Between a drone's folding joint and its motor runs a straight arm that also guides an 11 mm cable sleeve. Measured from its inner end, a clamp with a 30.05 mm bore grips the first 50 mm, a second clamp with a 30.1 mm bore grips from 294 mm to its shoulder at 344 mm, and the rotor's axis stands at 429 mm; an M4 lock screw enters from the same side at 20 and at 335 mm. The rotor lifts with up to 135 N, square to the arm and to those screws, pesticide mist settles on everything, carbon composite is not available, and 800 are needed a year.

The clamps ask for a round tube of 30 mm, 344 mm long, so wall and alloy are what is left to choose. The worst bending is at the inner clamp's mouth: 135 N × 379 mm = 51 N·m.

With a 1.5 mm wall the section modulus is 912 mm³ and the stress 56 MPa. That is about a ninth of what 7075-T6 yields at. The rotor's end rises about 2.5 mm. The tube weighs 130 g, and its 27 mm bore passes the cable sleeve easily. Nothing is welded to it, so the strong alloy keeps its temper, and anodising protects it from the spray.

Each lock screw gets a 4.2 mm hole through one wall only. A short screw then stops the tube from turning or pulling out, and no bolt crosses the cable's way. Both holes lie at the side, where lifting hardly stresses the wall. The tube is sawn square and drilled in a jig, which keeps the two holes in line.

CAD program (CadQuery, mm):

```python
"""Arm tube."""

import cadquery as cq

BOLT_HOLE = 4.2
SOCKET_LOCK_X = 14
TUBE_D = 30
TUBE_WALL = 1.5
TUBE_START = -6
MOTOR_X = 423
TUBE_STOP = -85
TUBE_L = MOTOR_X + TUBE_STOP - TUBE_START
MOUNT_LOCK_X = -94

TUBE_LOCK_X = (SOCKET_LOCK_X - TUBE_START, MOTOR_X + MOUNT_LOCK_X - TUBE_START)

part = (
    cq.Workplane("YZ")
    .circle(TUBE_D / 2)
    .circle(TUBE_D / 2 - TUBE_WALL)
    .extrude(TUBE_L)
)

# A short lock screw enters one wall at each end, and leaves the bore free for the loom
lock_holes = (
    cq.Workplane("XZ")
    .pushPoints([(x, 0) for x in TUBE_LOCK_X])
    .circle(BOLT_HOLE / 2)
    .extrude(TUBE_D)
)

result = part.cut(lock_holes)
```
